Quietens the exhaust side of a vacuum's blower. Datum: the open end of the round fan chamber; depth runs inward.

- Chamber bore: 107 mm at the open end, narrowing to 105.3 at depth 76.
- Blower drum, 92 across, ends at depth 26 and blows out of its back. The motor behind it is 56 across.
- A motor holder, 72 across, starts at depth 60. The end wall is at 77.5, with the outlet between radii 37.5 and 50.5, on one side only: about 92° of that ring, some 920 mm².
- Airflow: 16 L/s of filtered, warm air.
- It should stay in place without glue and go in before the blower.
- Needed: 3,000 a year, one per robot.

The noise leaves the drum's back together with the air, so the chamber wall behind the drum is the place to line. A plain tube of open-cell foam does this, cut by water jet from 44 mm sheet, with no tool to pay for. Foam tube from stock is pipe lagging, whose closed cells absorb little.

It is 109 mm outside in a bore of about 106, and the squeeze holds it without glue. The wall is 5.5 mm. Thicker foam would absorb more but choke the passage. As it is, about 11 mm remain between foam and motor holder, some 2,800 mm², and 16 L/s spread evenly over it passes at about 6 m/s. Toward the outlet the air gathers on one side and speeds up, and it leaves through those 920 mm² at about 17 m/s. In line with the outlet the lined passage has only some 720 mm², 92° of its ring, and the rest of the air must come round the motor holder from both sides; that is where thicker foam would choke it.

The length is 44 mm. Set 2 mm behind the drum, the tube ends 5.5 mm before the end wall, so air can still reach the outer part of the outlet.

The model, in CadQuery:

```python
"""Silencer, uncompressed. z = 0 is its end next to the drum, at depth 28 in the chamber; z runs inward."""

import cadquery as cq

LINER = (109, 5.5, 44)  # outside, wall, long
bore = LINER[0] - 2 * LINER[1]
outside = LINER[0]

result = cq.Workplane("XY").circle(outside / 2).circle(bore / 2).extrude(LINER[2])
```
